- This piece closes the rear end of a mower's welded frame and holds a removable rear panel.
- Datum: its middle, at centre height.
- Two side rails, 40 mm high, stand with their inner faces 603.6 mm apart. Their ends are in line with the panel's inner face.
- The floor sheet rests on top, level with the rails.
- The panel, 1.2 mm thick, lies flat on the rear face. Its two M5 x 12 screws are 171 mm to each side of the middle and 7 mm above centre.
- A 22 kg battery slides out over it on two runners, 128 mm to each side of the middle: about 110 N each, three times that when it is dropped in.
- Needed: 150 a year, for outdoor use.

Two runner loads of 330 N, each 174 mm from a rail, bend this member with 57 N m. A 20 x 40 x 2 mm box tube in S235 has a section modulus of about 2,100 mm³ and sees 27 MPa, so strength leaves plenty in hand. The 40 mm height is what brings the floor level with the rails.

The tube is sawn to 603.6 mm and welded between the rails. The panel has to come off, and the 2 mm wall is too thin for a lasting M5 thread, so two 7 mm holes in the rear wall take rivet nuts. They are countersunk to 9 mm, which lets the panel lie flat. The panel's screws reach 10.8 mm into the tube, and the front wall begins at 18 mm, so they never touch it.

CAD program (CadQuery, mm):

```python
"""Rear member."""

import cadquery as cq

SHEET = 1.2
HALF_WIDTH = 333
PANEL_SCREW = (171, 258)
RAIL_W, RAIL_H, TUBE_WALL, TUBE_CORNER, CROSS_W = 30, 40, 2, 3, 20  # widths
RAIL_Z = 251
RAIL_OUT = HALF_WIDTH - SHEET
RAIL_IN = RAIL_OUT - RAIL_W
RIVET_NUT_D = 7
RIVET_NUT_HEAD = 9
SIDES = (-1, 1)  # right, left


def box_tube(width, length):
    bore = (
        cq.Workplane()
        .box(width - 2 * TUBE_WALL, length, RAIL_H - 2 * TUBE_WALL)
        .edges("|Y")
        .fillet(TUBE_CORNER - TUBE_WALL)
    )
    return cq.Workplane().box(width, length, RAIL_H).edges("|Y").fillet(TUBE_CORNER).cut(bore)


def make_cross_member():
    return box_tube(CROSS_W, 2 * RAIL_IN)


result = (
    make_cross_member()
    .faces("<X")
    .workplane(origin=(0, 0, 0))
    .pushPoints([(side * PANEL_SCREW[0], PANEL_SCREW[1] - RAIL_Z) for side in SIDES])
    .cskHole(RIVET_NUT_D, RIVET_NUT_HEAD, 90, depth=TUBE_WALL + 1)
)
```
